- This block is what stops a bicycle hanger's arm when the arm is lowered. The bicycle's weight presses it upward with 2.3 kN.
- Datum: the arm's hinge axis.
- It joins the arm's tail, a 25.4 mm square steel tube of S355 that ends 30.5 mm behind the axis. The tube's end is cut away from 1.4 mm above its centre line upward.
- It enters a window in the wall plate, 28 mm wide. The upper edge is level with the axis, and the lower edge is 22 mm below.
- The plate's front face is 31.2 mm behind the axis, and the wall 36 mm. The plate is S355 strip, 4.76 mm thick.
- The arm must rest 2.5° above level, and swing up 88° with the block clear of everything.
- Indoors; 20,000 a year.

A plain block blanked from the wall plate's own 4.76 mm S355 strip does the job, and it welds readily to the tube.

Its top sets the arm's angle. The contact is at the plate's front face, so the top lies 31.2 × sin 2.5° = 1.36 mm above the arm's centre line. That contact is only 0.7 mm from the tube's end, so the weld is loaded almost purely in shear.

The block reaches 35.3 mm behind the hinge and clears the wall by 0.7 mm. At 24 mm wide it has 2 mm of play on each side in the window, and leaves a 0.7 mm ledge on each side of the tube for the weld. It ends 12 mm below the centre line, which leaves the same ledge underneath.

Its lower rear corner swings at a radius of 37.2 mm. By the time it is 22 mm down, it is 30 mm from the hinge and already out of the window.

The model, in CadQuery:

```python
"""Stop block. The origin is on the arm's centre line at the tube's end, 30.5 mm behind the hinge axis; x runs along the arm toward the hinge, and z up."""

from math import radians, sin
import cadquery as cq

PLATE_T = 4.76
PIVOT_X = 36
RISE = 2.5
BLOCK_W, BLOCK_LOW, BLOCK_R = 24, 12, 2  # on the tail: it bears under the window's upper edge, and is the arm's stop
BLOCK_TOP = (PIVOT_X - PLATE_T) * sin(radians(RISE))

result = (
    cq.Workplane("YZ")
    .center(0, (BLOCK_TOP - BLOCK_LOW) / 2)
    .rect(BLOCK_W, BLOCK_TOP + BLOCK_LOW)
    .extrude(-PLATE_T)
    .edges("|X")
    .fillet(BLOCK_R)
)
```
